A plug-in power module slides under a shelf roof, and this part keeps its aluminium cover in electrical contact with that roof. The cover is 0.8 mm thick, and the roof lies 0.8 mm above its top face. At each contact place the cover has two parallel slots, 3.2 mm wide and 18.5 mm long, with centrelines 6.8 mm apart; they run along the sliding direction. The part sits under the cover and reaches through both slots. It must ride under the roof's edge on the way in and not snag on the way out, and each contact should press with at least 2 N. Indoor air. Four go into each module, 120,000 a year.

Two fingers on one piece give two contacts for one fitting. Hard 301 stainless strip, 0.3 mm thick, springs well and needs no plating. It is stamped in a progressive die, with bends of 1.2 mm inside radius, four thicknesses.

Each finger is 2.8 mm wide, which leaves 0.2 mm a side in its slot. It rises at about 16 degrees from its root, so the roof's edge rides up it, and peaks 2 mm above the cover. Its free end turns down into the slot, where it can't catch on withdrawal.

With its peak at 1.7 mm, a finger would be pressed down by 0.9 mm. Over 10.5 mm from a rigid root this would give 3 × 190,000 × 0.0063 × 0.9/10.5³ = 2.8 N and about 700 MPa, which hard strip bears.

The root is not rigid, though. The cross bar reaches 2 mm into the slots' length, and only the peg at its middle, 12.8 mm from the peak, holds it up. Half the bar, 4.8 mm wide, bends with each finger and adds (12.8³ − 10.5³)/(3 × 190,000 × 0.0108) = 0.153 mm/N to the finger's own 0.322 mm/N. That would leave about 0.9/0.475 = 1.9 N, just short of the 2 N asked. So the peak stands 0.3 mm higher, at 2 mm, and the roof presses it down by 1.2 mm: 1.2/0.475 = 2.5 N, at about 630 MPa.

A cross bar joins the fingers, and a 3 mm spine runs between the slots. Two 2.06 mm holes, one at each end, take 2 mm pegs to be formed in the cover and staked.

The model, in CadQuery:

```python
"""Earth spring. z = 0 is the cover's underside, 0.8 below its top face; x = 0 is the middle of the slots, and the root, at -x, enters the shelf first."""

import cadquery as cq

EARTH_T, EARTH_FINGER, EARTH_PITCH, EARTH_SPINE = 0.3, 2.8, 6.8, 3
EARTH_LINE = [(-13.5, -0.15), (-6.6, -0.15), (3.3, 2.73), (8.7, 0.5)]
EARTH_BAR, EARTH_END, EARTH_HOLE = 6.3, 10, 2.06  # under the cover
PEGS = (-9.5, 7.4)
SPRING_BEND = 4  # inside radius of hard strip, in thicknesses


def span(x0, x1, y0, y1):
    """A rectangle in the XY plane, by its edges."""
    return cq.Workplane("XY").moveTo((x0 + x1) / 2, (y0 + y1) / 2).rect(abs(x1 - x0), abs(y1 - y0))


def strip(line, t, r, width):
    """Bent strip: its middle line in XZ, its width about y = 0."""
    points = [cq.Vector(x, 0, z) for x, z in line]
    path = cq.Wire.makePolygon(points).fillet(r + t / 2)
    return cq.Workplane("YZ", origin=points[0].toTuple()).rect(width, t).sweep(path)


root = EARTH_LINE[0][0]
bar = span(
    root, root + EARTH_BAR, -(EARTH_PITCH + EARTH_FINGER) / 2, (EARTH_PITCH + EARTH_FINGER) / 2
).extrude(-EARTH_T)
spine = span(root, EARTH_END, -EARTH_SPINE / 2, EARTH_SPINE / 2).extrude(-EARTH_T)
holes = (
    cq.Workplane("XY")
    .pushPoints([(x, 0) for x in PEGS])
    .circle(EARTH_HOLE / 2)
    .extrude(-EARTH_T)
)
spring = bar.union(spine).cut(holes)

finger = strip(EARTH_LINE, EARTH_T, SPRING_BEND * EARTH_T, EARTH_FINGER)
for y in (-EARTH_PITCH / 2, EARTH_PITCH / 2):
    spring = spring.union(finger.translate((0, y, 0)))

result = spring
```
